A tool holder's block is clamped to a turret face by screws. The key sets its angle before they are tightened. Datum: the mounting face, and the holder's axis.

- Turret keyway: 18 mm wide and 6 mm deep behind the face, open from 40 mm off the axis outward.
- Block pocket: 18 mm wide, open at the mounting face and running 17 mm forward, with 4 mm corner radii at its far end. Its floor lies 44 mm from the axis and the block's outside at 48 mm.
- One M6 countersunk screw enters the pocket's floor, 5 mm ahead of the face.
- Play in the keyway: about 0.02 mm.
- Should the clamping slip, the key takes 50 N m about the axis, or 1.1 kN.
- Height above the axis, screw included: 50 mm at most. Coolant is present; the holder is changed often.
- One per holder, 600 a year.

Repeated entry wears the flanks, so the key is C45, milled from flat bar, hardened, and ground to 17.98 mm.

The pocket is only 4 mm deep, but the keyway offers more height. The key is stepped to use it: 4 mm thick in the pocket and 7 mm thick where it stands 5 mm out of the face. At 1.1 kN the flank there sees about 38 MPa.

The step stops 0.6 mm short of the mounting face. This makes room for a 0.5 mm fillet in the inner corner. The key ends 12 mm ahead of the face, before the pocket's round corners begin. Its end edges are chamfered 0.5 mm to lead into the keyway.

The part in CadQuery (millimetres):

```python
"""Locating key.

The origin is on the screw's axis, level with the block's outside: 5 mm ahead of the
mounting face and 48 mm from the holder's axis. X points forward, Z away from that axis.
"""

import cadquery as cq

EDGE = 0.5
KEY_W, KEY_L, KEY_T, KEY_PROUD, KEY_PLAY = 18, 17, 7, 5, 0.02  # BMT65 keyway
POCKET_DEPTH, KEY_HEEL_GAP, KEY_ROOT_R = 4, 0.6, 0.5  # the key is stepped: thin in the shallow pocket, thicker in the keyway
KEY_SCREW_Z = 5
KEY_HOLE = 6.6
KEY_SINK = 12

pocket = (
    cq.Workplane("XY", origin=(KEY_L / 2 - KEY_SCREW_Z - KEY_HEEL_GAP, 0, -POCKET_DEPTH))
    .rect(KEY_L, KEY_W)
    .extrude(-KEY_T)
)

key = (
    cq.Workplane("XY")
    .center(KEY_L / 2 - KEY_PROUD - KEY_SCREW_Z, 0)
    .rect(KEY_L, KEY_W - KEY_PLAY)
    .extrude(-KEY_T)
    .edges("|Z")
    .chamfer(EDGE)
    .cut(pocket)
    .edges("|Y")
    .edges(cq.selectors.NearestToPointSelector((-KEY_SCREW_Z, 0, -POCKET_DEPTH)))
    .fillet(KEY_ROOT_R)
    .faces(">Z")
    .workplane(origin=(0, 0, 0))
    .cskHole(KEY_HOLE, KEY_SINK, 90)
)

result = key
```
